The left leg of a toy robot slides 18 mm up into the torso to turn it into a game. Coordinates: x from the middle, y backward, z up from the soles, leg drawn out.

The torso's bottom is at z 27.2. Inside, the leg has x 2.8 to 11.5 and y −7 to 7.2, up to z 65.9; above z 62.7 the front half narrows to x 9.1. The mouth reaches back only to y 5.45, with a lip behind it up to z 28.8.

A cover fills x 3 to 4.3 on the inner side. Its lips stand 1.4 into your part, the outer two at y −13 and 7.3 in the foot. A 2 × 5 screw holds it at y −0.75, z 14, from a pad ending at x 5.8.

The toy lies on its back at y 8.5, and stands on a 5 degree slope. The leg is pulled with 67 N and must stay in. 100,000 a year.

The leg is one ABS moulding, open toward its cover and hollowed to walls of about 1.2 mm. The foot runs from y −14.2 to 8.5 for the slope, and its heel ends level with the toy's back. Its top is at z 9.2, so it meets the torso after exactly 18 mm.

Inside the torso a slider reaches back to y 7, behind the lip. That lug, about 1.5 by 6.5 mm, takes the 67 N at 7 MPa. The slider stops at z 44.3, because raised by 18 it comes just under the narrowing. A slimmer horn, out to x 8.6, goes on to z 47.6, and a skirt reaches down to 27.4. Together they guide the leg over 20 mm, so it tilts little.

The shin's upper edges are bevelled 0.8 by 2 to find the mouth when the leg arrives off centre. A boss inside takes the cover's screw.

The cavity draws off outward along x, so the seven ribs on the foot's slope run out level at their upper ends, over about 0.7 mm, falling outward by 1 degree of draft. Ends bevelled like the ribs' sides would stand 0.2 mm in the cavity's way, and the leg couldn't leave the mould cleanly.

The model, in CadQuery:

```python
"""Left leg."""

from math import radians, tan
import cadquery as cq

WALL = 1.3
DRAFT = 1
PIN_DRAFT = 0.6  # the sole
EDGE_R = 0.6
LEAD_IN = 0.3
ROOT_R = 0.4  # inside corners
LEG_SCREW_L = 5
PILOT_D = 1.6
BOSS_D = 4.2
SINK_DEPTH = 1.8
FOOT_H, LEG_TRAVEL = 9.2, 18
TORSO_BOTTOM = FOOT_H + LEG_TRAVEL
TORSO_BACK = 8.5
FLOOR_BACK = -7  # front wall of the room in the torso, along which the leg slides
HIP_WALL = 1.7
LEG_IN = 3
LEG_SEAM, LEG_WALL, FOOT_WALL = LEG_IN + WALL, 1.2, 1.1
FOOT_Y, FOOT_OUT, FOOT_KNEE, FOOT_LOW = (-14.2, TORSO_BACK), 20, 12.5, 5.6
FOOT_KNEE_R, FOOT_LOW_R, FOOT_EDGE_R = 2, 1, 0.5
FOOT_RIBS, FOOT_RIB_PITCH, FOOT_RIB_W, FOOT_RIB_H, FOOT_RIB_Y = 7, 1.8, 1, 0.3, -0.8
SHIN_Y, SHIN_OUT, SHIN_TOP, SHIN_BEVEL = (FLOOR_BACK + 0.2, 5.3), 11.3, 19, 1.2
SHIN_LEAD, SHIN_LEAD_L = 0.8, 2  # leads the shin into the torso, where it may arrive 0.5 off centre
THIGH_Y, THIGH_OUT = (-4.8, 3.3), 10.3
SLIDER_Y, SLIDER_Z = (SHIN_Y[0], TORSO_BACK - WALL - 0.2), (TORSO_BOTTOM + HIP_WALL, 44.3)
GUIDE_Z, HORN_OUT = (TORSO_BOTTOM + 0.2, 47.6), 8.6  # a skirt below the slider and a horn above it guide the leg over 20
LEG_MID = sum(SHIN_Y) / 2
LEG_SCREW_AT, LEG_SCREW_SEAT = (LEG_MID, 14), LEG_IN + SINK_DEPTH
LEG_BOSS_END = LEG_SCREW_SEAT + 1


def lean(depth, angle=DRAFT):
    return depth * tan(radians(angle))


def drafted(ys, zs, depth):
    """A block drawn outward from the seam, narrowing by the draft."""
    return (
        cq.Workplane("YZ", origin=(LEG_SEAM, sum(ys) / 2, sum(zs) / 2))
        .rect(ys[1] - ys[0], zs[1] - zs[0])
        .extrude(depth, taper=DRAFT)
    )


def straight(points):
    """A prism of (x, z) points over the whole length of the foot."""
    return (
        cq.Workplane("XZ", origin=(0, FOOT_Y[1], 0))
        .polyline(points)
        .close()
        .extrude(FOOT_Y[1] - FOOT_Y[0])
    )


def sole(x):
    """The sole's draft lifts its inner edge, so that the toy stands on the outer ones."""
    return lean(FOOT_OUT - x, PIN_DRAFT)


def foot_room():
    return (FOOT_Y[0] + FOOT_WALL, FOOT_Y[1] - FOOT_WALL), (sole(LEG_SEAM) + FOOT_WALL, FOOT_H - FOOT_WALL - 0.1)


def leg_block(ys, zs, x, bevel):
    """A length of the leg, from its seam out to x, with its upright edges bevelled."""
    return drafted(ys, zs, x - LEG_SEAM).faces(">X").edges("|Z").chamfer(bevel)


def inward(face, edge):
    """Direction in a flat face, square to one of its edges."""
    along = edge.tangentAt(0.5)
    v = face.Center() - edge.Center()
    return (v - along * v.dot(along)).normalized()


def shoulder_wedge(block, shoulder, edge):
    """What the lead-in takes off along one edge of the shoulder."""
    side = next(
        f for f in block.faces().vals()
        if not f.isSame(shoulder) and any(e.isSame(edge) for e in f.Edges())
    )
    across, down = inward(shoulder, edge), inward(side, edge)
    length = edge.Length() + 4
    along = edge.tangentAt(0.5) * length
    start = edge.Center() - along * 0.5
    upper, lower = start + across * SHIN_LEAD, start + down * SHIN_LEAD_L
    over = (upper - lower) * 0.5
    wire = cq.Wire.makePolygon([upper + over, lower - over, start - across - down], close=True)
    return cq.Workplane(obj=cq.Solid.extrudeLinear(wire, [], along))


knee = (FOOT_KNEE, FOOT_H - lean(FOOT_KNEE - LEG_SEAM))
slope = cq.Vector(FOOT_OUT - knee[0], 0, FOOT_LOW - knee[1])
foot_mid = sum(FOOT_Y) / 2

# Wedge foot with ribs on its slope
leg = (
    straight([(LEG_SEAM, sole(LEG_SEAM)), (FOOT_OUT, 0), (FOOT_OUT, FOOT_LOW), knee, (LEG_SEAM, FOOT_H)])
    .edges(cq.selectors.NearestToPointSelector((FOOT_OUT, foot_mid, FOOT_LOW)))
    .fillet(FOOT_LOW_R)
    .edges(cq.selectors.NearestToPointSelector((knee[0], foot_mid, knee[1])))
    .fillet(FOOT_KNEE_R)
    .intersect(drafted(FOOT_Y, (-1, 2 * FOOT_H), FOOT_OUT))
)
leg = (
    leg.faces("<Y or >Y")
    .edges()
    .filter(lambda e: e.Center().z > 1 and e.Center().x > LEG_SEAM + 1)
    .fillet(FOOT_EDGE_R)
)
top = cq.Plane(
    origin=cq.Vector(knee[0], FOOT_RIB_Y, knee[1]) + slope * 0.5,
    xDir=slope,
    normal=(-slope.z, 0, slope.x),
)
ribs = (
    cq.Workplane(top)
    .workplane(offset=-0.1)
    .rarray(1, FOOT_RIB_PITCH, 1, FOOT_RIBS)
    .rect(slope.Length - 1.4, FOOT_RIB_W + 0.2)
    .extrude(FOOT_RIB_H + 0.1, taper=25)
)
# Their upper ends run out level but for the draft, so that the cavity can draw off outward
level = knee[1] - 0.35
ribs = ribs.cut(
    straight([(FOOT_KNEE, level), (FOOT_OUT, level - lean(FOOT_OUT - FOOT_KNEE)), (FOOT_OUT, FOOT_H), (FOOT_KNEE, FOOT_H)])
)
leg = leg.union(ribs)

# Shin with its lead-in
block = leg_block(SHIN_Y, (FOOT_H - 1, SHIN_TOP), SHIN_OUT, SHIN_BEVEL)
shoulder = block.faces(">Z")
shin = block
for edge in shoulder.edges("not <X").vals():
    shin = shin.cut(shoulder_wedge(block, shoulder.val(), edge))
leg = leg.union(shin)

# Thigh, and the slider with skirt and horn, which stay in the torso
skirt = (SLIDER_Y[0], THIGH_Y[1])
for ys, zs, x in (
    (THIGH_Y, (SHIN_TOP - 1, SLIDER_Z[0] + 1), THIGH_OUT),
    (skirt, (GUIDE_Z[0], SLIDER_Z[0] + 1), SHIN_OUT),
    (SLIDER_Y, SLIDER_Z, SHIN_OUT),
    (SLIDER_Y, (SLIDER_Z[1] - 1, GUIDE_Z[1]), HORN_OUT),
):
    leg = leg.union(leg_block(ys, zs, x, EDGE_R))

# Hollow toward the middle, with a boss for the cover's screw
ys, zs = foot_room()
leg = leg.cut(
    drafted(ys, zs, FOOT_OUT - FOOT_WALL - LEG_SEAM).cut(
        straight([(FOOT_KNEE - 1, knee[1] - 1), (FOOT_OUT, FOOT_LOW - 1.5), (FOOT_OUT, FOOT_H), (FOOT_KNEE - 1, FOOT_H)])
    )
)
for ys, zs, x in (
    (SHIN_Y, (FOOT_H - 3 * WALL, SHIN_TOP - 0.5), SHIN_OUT),
    (THIGH_Y, (SHIN_TOP - 3 * WALL, SLIDER_Z[0] + 3 * WALL), THIGH_OUT),
    (skirt, (GUIDE_Z[0], SLIDER_Z[0] + 3 * WALL), SHIN_OUT),
    (SLIDER_Y, SLIDER_Z, SHIN_OUT),
    (SLIDER_Y, (SLIDER_Z[1] - 3 * WALL, GUIDE_Z[1]), HORN_OUT),
):
    room = drafted(
        (ys[0] + LEG_WALL, ys[1] - LEG_WALL), (zs[0] + LEG_WALL, zs[1] - LEG_WALL), x - LEG_WALL - LEG_SEAM
    )
    leg = leg.cut(room.faces(">X").edges().fillet(ROOT_R))

boss = (
    cq.Workplane("ZY", origin=(SHIN_OUT - 1, *LEG_SCREW_AT))
    .circle((BOSS_D + 0.2) / 2)
    .extrude(SHIN_OUT - 1 - LEG_BOSS_END, taper=DRAFT)
)
pilot_r, pilot_depth = PILOT_D / 2, LEG_SCREW_SEAT + LEG_SCREW_L + 0.55 - LEG_BOSS_END
pilot = (
    cq.Workplane("XZ", origin=(LEG_BOSS_END, *LEG_SCREW_AT))
    .polyline([
        (-0.1, 0),
        (-0.1, pilot_r + LEAD_IN + 0.1),
        (LEAD_IN, pilot_r),
        (pilot_depth, pilot_r),
        (pilot_depth, 0),
    ])
    .close()
    .revolve(360, (0, 0), (1, 0))
)
result = leg.union(boss).cut(pilot)
```
